Each front wheel of a four-wheel-drive tractor steers on a knuckle. The datum is the point where the upright steering axis crosses the axle line. The axle's yoke reaches 75 mm above and below it and takes a 25 mm pin at each side. A drive joint, 84 mm across, swings inside up to 34°. A wheel spindle bolts on 74 mm outboard, with a 70 mm pilot and six M12 screws on a 130 mm circle. A steering arm lies flat on top, 95 mm up. The tyre, 165 mm outboard, can push up with 15 kN. The same part should fit left and right; 200 a year, in mud.

A fork with a web across its open end joins all of this in one piece, and at 200 a year a sand casting in ductile iron avoids a heavy weldment. It parts on the middle plane, with 2° of draft.

- **Cheeks:** machined 150.2 mm apart, 0.1 mm clear of the yoke each side, and 19.9 mm thick. The wheel's 15 kN bends one cheek with 525 N m, 35 mm from its pin. Acting 165 mm outboard, it also pulls the pin with about 21 kN, 25 mm off the cheek's middle, which bends it as much again: about 130 MPa in all.
- **Web:** 25 mm thick, bored 70 mm for the spindle and the drive, with the six threads through it.
- **Pins:** 25 mm bores through both cheeks, with 6 mm cross holes that lock the pins.
- **Steering arm:** two M12 threads and two 12 mm dowel holes run down into the web. They are symmetrical, so one casting serves both sides.

The part in build123d (millimetres):

```python
"""Knuckle. The origin is the tractor's middle, on the axle line: z runs outboard, with the steering axis at z = 385, and y runs up."""

from functools import cache
from math import copysign, cos, radians, sin
from build123d import *

def polar(radius, angle, centre=(0, 0)):
    return (centre[0] + radius * cos(radians(angle)), centre[1] + radius * sin(radians(angle)))


def bolt_circle(diameter, count, start=0):
    return [polar(diameter / 2, start + 360 * k / count) for k in range(count)]


def both_sides(half):
    """Corners for u > 0, followed by their mirror images."""
    return [*half, *[(-u, *rest) for u, *rest in reversed(half)]]


SIDES = (-1, 1)  # the two ways along an axis
PITCH = {3: 0.5, 4: 0.7, 5: 0.8, 6: 1, 8: 1.25, 10: 1.5, 12: 1.75, 16: 2, 20: 2.5, 24: 1.5}  # ISO 261 coarse; M24 is fine
TAP_DRILL = {3: 2.5, 4: 3.3, 5: 4.2, 6: 5, 8: 6.8, 10: 8.5, 12: 10.2, 16: 14, 20: 17.5, 24: 22.5}
DOWEL_SEAT = 11.97
UP = (Align.CENTER, Align.CENTER, Align.MIN)
DOWN = (Align.CENTER, Align.CENTER, Align.MAX)
DRAFT = 2
KINGPIN_Y = 385
KINGPIN_D = 25
KNUCKLE_IN = 75.1
KNUCKLE_OUT = 95
KNUCKLE_CHEEK = 420
KINGPIN_LOCK = 85
SPINDLE_FACE = 459
SPINDLE_PILOT = 70
SPINDLE_SCREWS = bolt_circle(130, 6)
ARM_SCREWS = [(-45, 61), (45, 61)]
ARM_DOWELS = [(-66, 61), (66, 61)]


def level(z):
    """Sketch plane (x, y) that looks outboard, toward +z."""
    return Plane.XY.offset(z)


def side(y):
    """Sketch plane (x, z) that looks down, toward -y."""
    return Plane.XZ.offset(-y)


def across(x):
    """Sketch plane (y, z) that looks toward +x."""
    return Plane.YZ.offset(x)


def outline(corners, plane=Plane.XY):
    """A sketch through corners (u, v). A third size rounds that corner, or chamfers it if negative."""
    if sum(a[0] * b[1] - a[1] * b[0] for a, b in zip(corners, [*corners[1:], corners[0]])) < 0:
        corners = corners[::-1]
    with BuildSketch(plane) as sketch:
        Polygon(*[tuple(c[:2]) for c in corners], align=None)
        for u, v, size in (c for c in corners if len(c) > 2):
            corner = sketch.vertices().sort_by_distance((u, v, 0))[0]
            fillet(corner, size) if size > 0 else chamfer(corner, -size)
    return sketch.sketch


def bosses(plane, points, diameter, height, mode=Mode.ADD):
    with Locations(plane), Locations(*points):
        Cylinder(diameter / 2, abs(height), align=UP if height > 0 else DOWN, mode=mode)


def holes(plane, points, diameter, depth):
    """Holes into the plane; a negative depth drills along its normal."""
    bosses(plane, points, diameter, -depth, Mode.SUBTRACT)


def tapped(plane, points, size, depth):
    """Blind metric threads, with the tap drill three pitches deeper."""
    holes(plane, points, size, depth)
    holes(plane, points, TAP_DRILL[size], depth + copysign(3 * PITCH[size], depth))


def drafted_fork(half_profile, plan):
    """A fork that is parted on x = 0: its profile (y, z), drafted both ways, within its plan (x, z)."""
    with BuildPart() as fork:
        for way in SIDES:
            extrude(outline(both_sides(half_profile), Plane.YZ), way * 85, taper=DRAFT)
        extrude(plan, 150, both=True, mode=Mode.INTERSECT)
    return fork.part


@cache
def knuckle_casting():
    profile = [(KNUCKLE_OUT + 5, SPINDLE_FACE + 5), (KNUCKLE_OUT + 5, KINGPIN_Y - 40), (KNUCKLE_IN - 4, KINGPIN_Y - 40), (KNUCKLE_IN - 4, SPINDLE_FACE - 25, 6)]
    return drafted_fork(profile, outline([(80, SPINDLE_FACE + 10), (80, SPINDLE_FACE - 20), (0, KINGPIN_Y - 43, 28), (-80, SPINDLE_FACE - 20), (-80, SPINDLE_FACE + 10)], Plane.XZ))


with BuildPart() as knuckle:
    add(knuckle_casting())
    with Locations((0, 0, SPINDLE_FACE)):
        Box(200, 2 * KNUCKLE_OUT, 200, align=DOWN, mode=Mode.INTERSECT)
    with Locations((0, 0, KNUCKLE_CHEEK)):
        Box(200, 2 * KNUCKLE_IN, 200, align=DOWN, mode=Mode.SUBTRACT)
    holes(level(SPINDLE_FACE), [(0, 0)], SPINDLE_PILOT, 30)
    holes(level(SPINDLE_FACE), SPINDLE_SCREWS, 12, 30)
    holes(side(-KNUCKLE_OUT), [(0, KINGPIN_Y)], KINGPIN_D, 2 * KNUCKLE_OUT)
    tapped(side(KNUCKLE_OUT), [(x, KINGPIN_Y + out) for x, out in ARM_SCREWS], 12, -24)
    holes(side(KNUCKLE_OUT), [(x, KINGPIN_Y + out) for x, out in ARM_DOWELS], DOWEL_SEAT, -23)
    holes(across(80), [(way * KINGPIN_LOCK, KINGPIN_Y) for way in SIDES], 6, 160)

result = knuckle.part
```
